Skippers fit this lever to a rudder servo themselves, and 40,000 are packed each year. It goes on a brass spline of 40 teeth, 4.8 mm in diameter and 2.2 mm long, and is held by an M2 × 4.5 screw with a 3.5 × 1.3 mm head in a thread 3.8 mm deep from the spline's top. The pushrod, 1 mm wire, hooks in 8.5 mm from the axis and pulls with 26 N square to the lever. The servo's case ends 2.8 mm below the top of the spline, and there is 4.7 mm of room above it, screw head included; the boat is wet.

A wire end swivels in this part all day, so I mould it in acetal, which slides well and hardly takes up water.

The hub is about 7.6 mm wide and 4.2 mm high. Its socket is 2 mm deep, so it stops on top of the spline and stays 0.8 mm above the case. The socket is 0.015 mm tight on the tooth flanks, which takes up slack, and clear of the tips. Forty teeth let the skipper set the arm in 9° steps.

On the other side the screw head sits in a recess 0.8 mm deep. That leaves 1.4 mm of plastic under it and 3.1 mm of screw in the thread, and head and horn rise 2.7 mm above the spline.

The arm is 1.5 mm thick, with a 0.15 mm pad round the 1.2 mm link hole. The wire presses there with 26 / (1 × 1.65) = 16 MPa. The arm tapers only to 6.4 mm, which leaves 2.6 mm beside the hole.

The part in CadQuery (millimetres):

```python
"""Horn, drawn upside down: the screw head's side lies at z = 0 and the socket opens upward, so the top of the spline comes at z = 2.2."""

import math
import cadquery as cq

EDGE_R = 0.15
DRAFT = 0.5
LEAD_IN = 0.3
PRESSURE_ANGLE, BACKLASH = 20, 0.015
BREAK = 0.1
SPLINE_D = 4.8
SPLINE_ANGLE = 30
SPLINE = (0.115, 40, 0, SPLINE_D)  # 40-tooth micro servo spline
HORN_HUB_D, HORN_H, HORN_T, HORN_TIP_D, HORN_REACH, HORN_LINK_D, HORN_EDGE_R = 7.6, 4.2, 1.5, 6.4, 8.5, 1.2, 0.3
HORN_SOCKET_DEPTH, HORN_HOLE_D, HORN_PAD_D, HORN_PAD_H = 2, 2.3, 4.8, 0.15
HORN_PLAY, HORN_GRIP = 0.02, 0.015  # clear of the spline's tips, and tight on its flanks
HORN_RECESS_D, HORN_RECESS_DEPTH = 4.4, 0.8


def polar(radius, angle):
    return radius * math.cos(angle), radius * math.sin(angle)


def root_d(gear):
    module, teeth, shift, _ = gear
    return module * (teeth - 2.5 + 2 * shift)


def half_tooth(gear, radius, pressure_angle=PRESSURE_ANGLE, backlash=BACKLASH):
    """Half the angle that an involute tooth takes up at that radius, in radians."""
    module, teeth, shift, _ = gear
    alpha = math.radians(pressure_angle)
    roll = math.acos(min(module * teeth / 2 * math.cos(alpha) / radius, 1))
    thickness = module * (math.pi / 2 + 2 * shift * math.tan(alpha)) - backlash
    return thickness / (module * teeth) + math.tan(alpha) - alpha - math.tan(roll) + roll


def toothed(gear, outside_d, pressure_angle=PRESSURE_ANGLE, backlash=BACKLASH):
    """The section of a spur gear or spline, with a tooth on +x."""
    module, teeth, *_ = gear
    root, tip = root_d(gear) / 2, outside_d / 2
    foot = max(root, module * teeth / 2 * math.cos(math.radians(pressure_angle)))
    radii = [foot + (tip - foot) * k for k in (0, 0.15, 0.4, 0.7, 1)]
    if foot > root:
        radii[0] = root
    flank = [(r, half_tooth(gear, r, pressure_angle, backlash)) for r in radii]
    pitch = 2 * math.pi / teeth
    section = cq.Workplane("XY").moveTo(*polar(root, -flank[0][1]))
    for middle in (k * pitch for k in range(teeth)):
        rise = [polar(r, middle - half) for r, half in flank]
        fall = [polar(r, middle + half) for r, half in reversed(flank)]
        section = (
            section.spline(rise[1:], includeCurrent=True)
            .threePointArc(polar(tip, middle), fall[0])
            .spline(fall[1:], includeCurrent=True)
            .threePointArc(polar(root, middle + pitch / 2), polar(root, middle + pitch - flank[0][1]))
        )
    return section.close()


def tower(d, height):
    """A drafted round tower with its top edge rounded."""
    return cq.Workplane("XY").circle(d / 2).extrude(height, taper=DRAFT).faces(">Z").edges().fillet(EDGE_R)


lean = math.acos((HORN_HUB_D - HORN_TIP_D) / 2 / HORN_REACH)
hub_x, hub_y = polar(HORN_HUB_D / 2, lean)
tip_x, tip_y = polar(HORN_TIP_D / 2, lean)
horn = (
    cq.Workplane("XY")
    .moveTo(HORN_REACH + tip_x, tip_y)
    .lineTo(hub_x, hub_y)
    .threePointArc((-HORN_HUB_D / 2, 0), (hub_x, -hub_y))
    .lineTo(HORN_REACH + tip_x, -tip_y)
    .threePointArc((HORN_REACH + HORN_TIP_D / 2, 0), (HORN_REACH + tip_x, tip_y))
    .close()
    .extrude(HORN_T, taper=DRAFT)
    .faces(">Z")
    .edges()
    .fillet(HORN_EDGE_R)
)
horn = horn.union(tower(HORN_HUB_D - 2 * HORN_PLAY, HORN_H))
horn = horn.union(
    cq.Workplane("XY", origin=(HORN_REACH, 0, HORN_T)).circle(HORN_PAD_D / 2).extrude(HORN_PAD_H)
)

# Socket for the 40-tooth spline, a push fit, with its lead-in
socket = (
    toothed(SPLINE, SPLINE_D + HORN_PLAY, SPLINE_ANGLE, HORN_GRIP)
    .extrude(HORN_SOCKET_DEPTH)
    .translate((0, 0, HORN_H - HORN_SOCKET_DEPTH))
)
lead_in = cq.Solid.makeCone(
    SPLINE_D / 2 - LEAD_IN,
    SPLINE_D / 2 + BREAK,
    LEAD_IN + BREAK,
    pnt=cq.Vector(0, 0, HORN_H - LEAD_IN - BREAK),
)
horn = horn.cut(socket).cut(cq.Workplane(obj=lead_in))

horn = horn.cut(cq.Workplane("XY").circle(HORN_HOLE_D / 2).extrude(HORN_H))
horn = horn.cut(cq.Workplane("XY").circle(HORN_RECESS_D / 2).extrude(HORN_RECESS_DEPTH))
horn = horn.cut(
    cq.Workplane("XY").center(HORN_REACH, 0).circle(HORN_LINK_D / 2).extrude(HORN_T + HORN_PAD_H)
)

result = horn
```
